An underwater drone is lifted by a hollow, wing-shaped handle that floods when it dives. This part is the upper half of the wing and is joined for good to the lower half, which is of glass-filled PBT. Their joint is a flat plane, taken as the datum: a spindle-shaped rim 113 mm long, 30 mm wide in the middle and about 2.2 mm thick. On the long axis, 34 mm either side of the middle, the lower half has round sockets 2.6 mm wide and 3.5 mm deep. The closed wing should be about 17 mm thick, to fill a hand. On the level vehicle it leans back by 18 degrees, so its front edge lies higher than its rear edge. A hand lifting the 4 kg vehicle presses on it with some 40 N. It lives in sea water down to 100 m, and air must not stay inside. 6,000 are needed a year.

The joint has to last in the sea without screws, so the cover is moulded in the same PBT-GF30 as the lower half and welded to it. Its rim repeats the 113 x 30 mm spindle, and the crown rises 8.5 mm, half of the wanted thickness. The wall is about 2.2 mm, like the rim it meets, so the weld has equal material on both sides. On a flat rim ultrasonic welding would find no edge to melt first, and the pins bar the sliding of vibration welding. So a ridge runs along the middle of the rim, 0.5 mm high, 0.6 mm wide at its foot and 0.1 mm at its crest, for ultrasonic welding; the lower rim stays flat.

Two pins of 2.4 mm reach 2.8 mm into the 2.6 mm sockets. They place the cover for welding and stop short of the sockets' floors, so the rims meet first. Each pin stands on a thicker post that runs up to the crown.

Since the wing floods, the wall carries no depth pressure. Two 1.5 mm holes let the air out. They lie 7 mm ahead of the middle, at y = -7, where the hollow is highest as the wing leans. At y = 0 they would lie about 1 mm lower, and some 0.25 ml of air would stay; here it can leave until the hollow is full as the vehicle settles in the water. Ridge, pins, posts, holes and hollow all draw square to the joint, so the mould needs no slides.

The part in CadQuery (millimetres):

```python
"""Fin cover."""

import math
import cadquery as cq

WING_SPAN = 114
WING_CHORD = 30
WING_THICK = 17
FIN_WALL = 2.2
FIN_PEG_X = 34
FIN_VENT = (4, -7)  # ahead of the middle, where the leaning hollow is highest
WELD_RIDGE = (0.6, 0.1, 0.5)  # width at its foot and at its crest, and height


def both(shape):
    """Port features and their starboard twins."""
    return shape.union(shape.mirror("YZ"))


def slope(degrees):
    return math.tan(math.radians(degrees))


def peg(d, tip, root, at=(0, 0), draft=0.6):
    """A round post or hole along z: d across at its tip, and wider by the draft at its root."""
    return (
        cq.Workplane("XZ", origin=(at[0], at[1], 0))
        .polyline([(0, tip), (d / 2, tip), (d / 2 + abs(root - tip) * slope(draft), root), (0, root)])
        .close()
        .revolve(360, (0, 0), (0, 1))
    )


def wing(depth=0.0):
    """The spindle-shaped wing about its own middle, or the room inside it."""
    wires = []
    for a in range(-84, 85, 12):
        full = math.cos(math.radians(a)) ** 0.8
        at = cq.Vector((WING_SPAN / 2 - 1.5 * depth) * math.sin(math.radians(a)), 0, 0)
        wires.append(cq.Wire.assembleEdges([
            cq.Edge.makeEllipse(
                (WING_CHORD / 2 - depth) * full,
                (WING_THICK / 2 - depth) * full,
                angle1=start,
                angle2=start + 180,
                pnt=at,
                dir=cq.Vector(1, 0, 0),
                xdir=cq.Vector(0, 1, 0),
            )
            for start in (80, 260)
        ]))
    return cq.Workplane(obj=cq.Solid.makeLoft(wires))


def weld_ridge():
    """The ridge along the rim's middle, which melts first in ultrasonic welding; it is drawn on into the wall."""
    (foot, crest, high), long, across = WELD_RIDGE, WING_SPAN / 2 - 0.75 * FIN_WALL, (WING_CHORD - FIN_WALL) / 2
    turns = [math.radians(a) for a in range(0, 360, 6)]
    line = [cq.Vector(long * math.sin(t), across * math.copysign(abs(math.cos(t)) ** 0.8, math.cos(t)), 0) for t in turns]
    ways = [(b - a).normalized() for a, b in zip(line[-1:] + line[:-1], line[1:] + line[:1])]
    solids = []
    for side in (1, -1):  # all within the ridge's outer flank, and all within its inner one
        wires = []
        for out, z in ((side * crest / 2, -high), (side * (foot - crest / 2), high)):
            points = [p + cq.Vector(-w.y * out, w.x * out, z) for p, w in zip(line, ways)]
            wires.append(cq.Wire.makePolygon(points, close=True))
        solids.append(cq.Workplane(obj=cq.Solid.makeLoft(wires, True)))
    return solids[0].cut(solids[1])


def fin_cover_room():
    return (
        wing(FIN_WALL)
        .union(cq.Workplane("XY").rect(180, 90).extrude(-30))
        # pegs locate it for welding
        .cut(both(peg(4.2, 0, 10, (FIN_PEG_X, 0), 1)))
        .cut(both(peg(2.4, -2.8, 1, (FIN_PEG_X, 0))))
        .cut(weld_ridge())
        .union(both(peg(1.5, 10, 0, FIN_VENT, 1)))  # the air leaves the flooded fin here
    )


result = wing().cut(fin_cover_room())
```
